A finger switches a toy aircraft on through an opening in its upper shell. This part carries the push to the switch below. Datum: centre of the opening, heights from the ground, mm.
- Opening: oval, 8.6 × 5.2, narrowing upward by 1° a side. The skin around it is at about z 28.6.
- Underside of the opening's rim: a flat seat at z 27.2, 10.4 × 7 overall.
- Switch: plunger 2 across, top at z 25.7, travel 0.15, working force 1.6 N, returns by itself.
- A hard press of 20 N must not break the part.
- It must not fall out, and must be easy to find and recognise as the power control.
- 200,000 a year.

Only 0.15 mm of travel is available, so the button rests directly on the switch and needs no spring. It is an ABS injection moulding.

The oval is 8.2 × 4.8 mm, which leaves 0.2 mm all round at the seat. Its top is at z 29, 0.4 mm above the skin, where a finger finds it. A flange of 10 × 6.6 mm keeps it inside the shell. The flange lies 0.3 mm below the seat, so tolerances can't hold the switch down.

The oval is hollow behind a 1.1 mm top. A rib across the hollow carries a pin, 1.4 mm across, that meets the plunger. A 20 N press puts 20/1.48 = 13.5 MPa on the pin's tip, which ABS withstands. The power sign is sunk 0.2 mm into the top, so it needs no print.

The model, in FreeCAD:

```python
"""Power button."""

import FreeCAD as App
import Part
from FreeCAD import Vector
import math

WALL = 0.9
BUTTON_W = 8.2
BUTTON_D = 4.8
BUTTON_TOP = 29
BUTTON_SEAT = 27.2
BUTTON_PLAY = 0.3
BUTTON_FLANGE = BUTTON_SEAT - BUTTON_PLAY
BOARD_Z = 22.4
BOARD_T = 0.8
BOARD_TOP = BOARD_Z + BOARD_T
SWITCH_H = 2.5


def pin(at, d, z0, z1, draft=0.5):
    """A round boss, d across at z0 and narrowing down toward z1."""
    length = z0 - z1
    tip = d / 2 - length * math.tan(math.radians(draft))
    return Part.makeCone(tip, d / 2, length, Vector(*at, z1))


def bar(x, y, z0, z1, draft=0.5):
    """A rib over the ranges x and y at z0, narrowing down toward z1."""
    t = (z0 - z1) * math.tan(math.radians(draft))
    # the wedge is made along y, then stood up along z
    wedge = Part.makeWedge(x[0] + t, z1, -y[1] + t, -y[1], x[0],
                           x[1] - t, z0, -y[0] - t, -y[0], x[1])
    return wedge.rotated(Vector(0, 0, 0), Vector(1, 0, 0), 90)


def button_body(grow, z0, z1, draft):
    """The button's slot outline, grown all round, at z0 and narrowing up toward z1."""
    height = z1 - z0
    r0 = BUTTON_D / 2 + grow
    r1 = r0 - height * math.tan(math.radians(draft))
    c = (BUTTON_W - BUTTON_D) / 2
    profile = Part.makePolygon([
        Vector(-c, -r0, z0),
        Vector(-c, r0, z0),
        Vector(-c, r1, z1),
        Vector(-c, -r1, z1),
        Vector(-c, -r0, z0),
    ])
    middle = Part.Face(profile).extrude(Vector(2 * c, 0, 0))
    half = Part.makeCone(r0, r1, height, Vector(0, 0, z0), Vector(0, 0, 1), 180)
    right = half.rotated(Vector(0, 0, 0), Vector(0, 0, 1), -90).translated(Vector(c, 0, 0))
    left = half.rotated(Vector(0, 0, 0), Vector(0, 0, 1), 90).translated(Vector(-c, 0, 0))
    return middle.multiFuse([right, left]).removeSplitter()


def make_button():
    button = button_body(0, BUTTON_FLANGE, BUTTON_TOP, 2)
    top = [e for e in button.Edges if e.CenterOfMass.z > BUTTON_TOP - 0.01]
    button = button.makeFillet(0.4, top)
    button = button.fuse(button_body(0.9, BUTTON_FLANGE - WALL, BUTTON_FLANGE, 2))  # flange
    button = button.cut(button_body(-WALL, BUTTON_FLANGE - WALL, BUTTON_TOP - 1.1, 2))
    button = button.fuse(bar((-0.8, 0.8), (-1.7, 1.7), BUTTON_TOP - 1, BUTTON_FLANGE - WALL, 1))
    button = button.fuse(pin((0, 0), 1.4, BUTTON_FLANGE - WALL + 0.1, BOARD_TOP + SWITCH_H, 2))
    button = button.removeSplitter()

    # the power sign is sunk in
    depth = 0.2
    z = BUTTON_TOP - depth
    sign = Part.makeCylinder(1.65, depth, Vector(0, 0, z))
    sign = sign.cut(Part.makeCylinder(1.25, depth, Vector(0, 0, z)))
    sign = sign.cut(Part.makeBox(1.3, 1.4, depth, Vector(-0.65, -2.1, z)))
    sign = sign.fuse(Part.makeBox(0.4, 1.7, depth, Vector(-0.2, -1.8, z)))
    return button.cut(sign).removeSplitter()


result = make_button()
Part.show(result)
```
